Operators check a pump's lubricant through a pane on its cover.

- The cover's opening is 112 mm wide. A sponge gasket round it, 154 mm outside, is squeezed to 2.7 mm.
- Six steel posts, 12 mm thick, stand on a 66 mm radius, every 60° from the horizontal. They end 12 mm in front of the cover. Screws with 16 mm washers tighten onto them, and the washers' edges should hold the pane.
- Lubricant levels to show: 14 and 42 mm below the pane's centre.
- Pressure behind: 0.1 bar at worst.
- Glycerine inside, lime splashes outside, sun and frost.

The yearly need is 300.

Clear acrylic sheet, 10 mm thick, is ample: 0.1 bar over a 112 mm opening bends it to about 0.4 MPa. I mill a 154 mm disc, as wide as the gasket.

The posts' ends lie 12 − 2.7 = 9.3 mm above the pane's back. So I sink 18 mm spots 0.7 mm deep round the holes, and the washers meet acrylic and steel together. The steel takes the screws' force. Cast sheet sold as 10 mm can be more than 1 mm thicker or thinner, though, and that would crush the gasket or leave it slack. So the spots' depth is set from the pane's back, to leave 9.3 mm, and sheet under 9.5 mm is turned away.

Acrylic grows far more with heat than steel. Over 40 K that is about 0.15 mm at the posts' radius, and holes of 13.5 mm leave 0.75 mm all round them. The two level marks are engraved 0.3 mm deep in the front, in the same set-up as the holes and spots, so they can't wear off like print. The front edge has a 1 mm chamfer.

The part in CadQuery (millimetres):

```python
"""Window. Its front lies on Z = 0 and its back on Z = 10; Y points down."""

from math import cos, radians, sin
import cadquery as cq

WINDOW_D = 154
WINDOW_T = 10
WINDOW_SCREW_R = 66
LEVELS, LEVEL_L, LEVEL_W, LEVEL_DEPTH = (14, 42), 20, 1, 0.3  # lubricant marks, below the pane's centre
SPOT_D = 18
SPOT_DEPTH = 0.7
PANE_HOLE = 13.5


def polar(r, angle):
    """A place on the pane, from its centre; the angle rises from the horizontal."""
    return r * cos(radians(angle)), -r * sin(radians(angle))


WINDOW_HOLES = [polar(WINDOW_SCREW_R, a) for a in range(0, 360, 60)]

window = cq.Workplane("XY").circle(WINDOW_D / 2).extrude(WINDOW_T).faces("<Z").edges().chamfer(1)

holes = cq.Workplane("XY").pushPoints(WINDOW_HOLES).circle(PANE_HOLE / 2).extrude(WINDOW_T)
spots = cq.Workplane("XY").pushPoints(WINDOW_HOLES).circle(SPOT_D / 2).extrude(SPOT_DEPTH)
levels = (
    cq.Workplane("XY")
    .pushPoints([(0, y) for y in LEVELS])
    .slot2D(LEVEL_L + LEVEL_W, LEVEL_W)
    .extrude(LEVEL_DEPTH)
)

result = window.cut(holes).cut(spots).cut(levels)
```
